A shelf is wanted for the electronics in a dry tubular housing of 182 mm bore. It stands on the end cap and slides out with it. One a year.

Measure forward from the cap's inner face and from the tube's axis. The cap has three M5 threads, 40 below the axis, at 0 and 50 each side. The units weigh 2.5 kg in all, centred 164 forward, and sit on both faces with M3 screws:
- 280 forward: 21, 32 and 74 each side
- 283 and 215: 51
- 237: 74 (a ring that steadies the free end in the tube)
- 198: 50.5
- 146 and 52: 57
- 129: 60
- 42: 64

The unit at 283 is a connector 36 thick under the shelf. Its middle must lie 40 below the axis. Leads have to pass between the two faces. On the bench the shelf carries everything from the cap alone.

The connector fixes the height: 40 less half of 36 puts the shelf's underside 22 below the axis. From there I bend one sheet of 5052 down into a foot against the cap, with three M5 clearance holes. 5052 takes the 5 mm inside radius well, and cutting and bending need no tool of their own.

At 4 mm thick the sheet holds eight turns of M3 thread, so all 22 screws go straight into it without nuts. On the bench the load bends the shelf at its foot with 2.5 x 9.81 x 0.164 = 4 N m, about 11 MPa over the 136 mm width.

The shelf reaches 298 forward of the cap. It is 160 wide in front, where the tube is 176 across at that height. Over the last 72 mm it narrows to 136, which leaves 20 mm on each side for leads. In front they pass through a slot 16 x 96, between the units at 280 and the ring's screws.

The model, in FreeCAD:

```python
"""Rack. x runs aft, toward the cap, whose inner face lies at AFT_WALL (x = 2162); y and z are measured from the tube's axis, z up."""

import math
import FreeCAD as App
import Part
from FreeCAD import Vector

HOUSING_X = 1815
HOUSING_L = 365
CAP_SPIGOT = 18
AFT_WALL = HOUSING_X + HOUSING_L - CAP_SPIGOT
RACK_X, RACK_SHOULDER, RACK_W, RACK_T, RACK_Z, RACK_FOOT, RACK_FOOT_W, RACK_BEND = 1864, 2090, 160, 4, -22, 30, 136, 5
RACK_BOLTS, RACK_SLOT_X = [(-50, -40), (0, -40), (50, -40)], 1911
STEADY_BOLTS = [(1925, -74), (1925, 74)]
BOARD_X = 2063
BOARD_BOLTS = [(x, y) for x in (-47, 47) for y in (-57, 57)]
RACK_UNITS = {"Contactor": ((1882, -53), 1, (36, 30, 42)), "Main fuse": ((1882, 0), 1, (20, 30, 22)), "Fuse block": ((1882, 53), 1, (36, 30, 30)), "Gyro": ((1964, 0), 1, (89, 89, 74)),
              "Rack socket": ((1879, 0), -1, (30, 90, 36)), "Navigation computer": ((1947, 0), -1, (58, 90, 28)), "Image computer": ((2033, 0), -1, (108, 108, 36)), "Converter": ((2120, 0), -1, (64, 116, 22))}
UNIT_LUG = 6
METRIC = {3: (0.5, 3.4, 5.5, 2.5), 4: (0.7, 4.5, 7, 3), 5: (0.8, 5.5, 8.5, 4), 6: (1, 6.6, 10, 5), 8: (1.25, 9, 13, 6), 10: (1.5, 11, 16, 8), 12: (1.75, 13.5, 18, 10)}
DOWN = Vector(0, 0, -1)
AFT = Vector(1, 0, 0)


def clear(m, at, along, depth):
    """A clearance hole for the screw M<m>."""
    return Part.makeCylinder(METRIC[m][1] / 2, depth, Vector(*at), along)


def tapped(m, at, along, reach):
    """A hole threaded for the length reach."""
    return Part.makeCylinder(m / 2, reach, Vector(*at), along)


def around(places, bolts):
    return [(x + u, y + v) for x, y in places for u, v in bolts]


def unit_bolts(at, size):
    """The two screws of a bought box with a lug on each side."""
    return [(at[0], at[1] + s * (size[1] / 2 + UNIT_LUG)) for s in (-1, 1)]


RACK_TOP = RACK_Z + RACK_T
RACK_CORNER = AFT_WALL - RACK_T - RACK_BEND
RACK_FOOT_HOLES = [clear(5, (AFT_WALL - RACK_T, y, z), AFT, RACK_T) for y, z in RACK_BOLTS]
RACK_THREADS = [tapped(3, (*p, RACK_TOP), DOWN, RACK_T) for p in around([(BOARD_X, 0)], BOARD_BOLTS) + STEADY_BOLTS + [p for at, _, size in RACK_UNITS.values() for p in unit_bolts(at, size)]]


def rounded_plate(x, length, width, radius):
    """A plate of the rack's thickness with rounded corners, from the station x aft."""
    plate = Part.makeBox(length, width, RACK_T, Vector(x, -width / 2, RACK_Z))
    return plate.makeFillet(radius, [e for e in plate.Edges if e.BoundBox.ZLength > RACK_T / 2])


def rack_outline(end):
    """The flat of the rack, as far aft as the station end. Leads pass to its underside through the slot, and beside its neck."""
    plate = rounded_plate(RACK_X, RACK_SHOULDER - RACK_X, RACK_W, 4)
    neck = Part.makeBox(end - RACK_X, RACK_FOOT_W, RACK_T, Vector(RACK_X, -RACK_FOOT_W / 2, RACK_Z))
    slot = rounded_plate(RACK_SLOT_X - 16 / 2, 16, 96, 4)
    return plate.fuse(neck).cut(slot)


def rack_foot():
    """The bend and the foot that is bolted to the cap."""
    def point(x, z):
        return Vector(x, -RACK_FOOT_W / 2, z)

    def bend(r):
        z = RACK_Z - RACK_BEND
        c = r * math.sqrt(0.5)
        return Part.Arc(point(RACK_CORNER, z + r), point(RACK_CORNER + c, z + c), point(RACK_CORNER + r, z)).toShape()

    inner, outer = RACK_CORNER + RACK_BEND, AFT_WALL
    top, bottom = RACK_Z - RACK_BEND, RACK_Z - RACK_FOOT
    profile = Part.Wire([
        bend(RACK_BEND + RACK_T),
        Part.LineSegment(point(outer, top), point(outer, bottom)).toShape(),
        Part.LineSegment(point(outer, bottom), point(inner, bottom)).toShape(),
        Part.LineSegment(point(inner, bottom), point(inner, top)).toShape(),
        bend(RACK_BEND),
        Part.LineSegment(point(RACK_CORNER, RACK_Z), point(RACK_CORNER, RACK_TOP)).toShape(),
    ])
    return Part.Face(profile).extrude(Vector(0, RACK_FOOT_W, 0))


rack = rack_outline(RACK_CORNER).fuse(rack_foot()).removeSplitter()
rack = rack.cut(RACK_FOOT_HOLES + RACK_THREADS)

result = rack
Part.show(result)
```
